Under a robot's elbow, a round recess gives access to the gear's screws. It needs a lid against dust, removable for service.

- Recess 128 mm dia, opening downward, with a flat annular seat inside it from 112 to 128 mm dia
- Four M3 threads in the seat on a 120 mm circle, at 45° to the arm's length
- The arm's underside slopes, so the recess is only 2.8 mm deep at its shallowest edge; at the two shallower screws it is 5.7 mm deep
- Lid and screw heads should stay inside the arm's outline
- No load; visible from below, on a black arm
- 200 a year

The lid is a plain disc, laser-cut from 5052 sheet and anodised black to match the arm.

Its diameter is 127 mm, half a millimetre clear all round. The sheet is 1.5 mm thick, which leaves the edge 1.3 mm inside the arm even where the recess is shallowest. An M3 button head adds 1.7 mm, so lid and head take 3.2 of the 5.7 mm available at the screws. No countersinks are needed.

The four 3.4 mm holes lie on the 120 mm circle, and 1.8 mm of metal remains between hole and edge. That is little, but the screws only hold up the disc's own weight.

CAD program (FreeCAD, mm):

```python
"""Elbow cover."""

import math
import FreeCAD as App
import Part
from FreeCAD import Vector

CLEARANCE = {3: 3.4, 4: 4.5, 5: 5.5, 6: 6.6, 10: 11}
COVER_T = 1.5
ELBOW_COVER_D = 128
ELBOW_COVER_PCD = 120


def polar(r, degrees):
    return r * math.cos(math.radians(degrees)), r * math.sin(math.radians(degrees))


def ring_of(pcd, count, start=0):
    return [polar(pcd / 2, start + 360 * k / count) for k in range(count)]


def cover(d, pcd, t):
    disc = Part.makeCylinder(d / 2, t)
    holes = [
        Part.makeCylinder(CLEARANCE[3] / 2, t + 2, Vector(x, y, -1))
        for x, y in ring_of(pcd, 4, 45)
    ]
    return disc.cut(holes)


result = cover(ELBOW_COVER_D - 1, ELBOW_COVER_PCD, COVER_T)
Part.show(result)
```
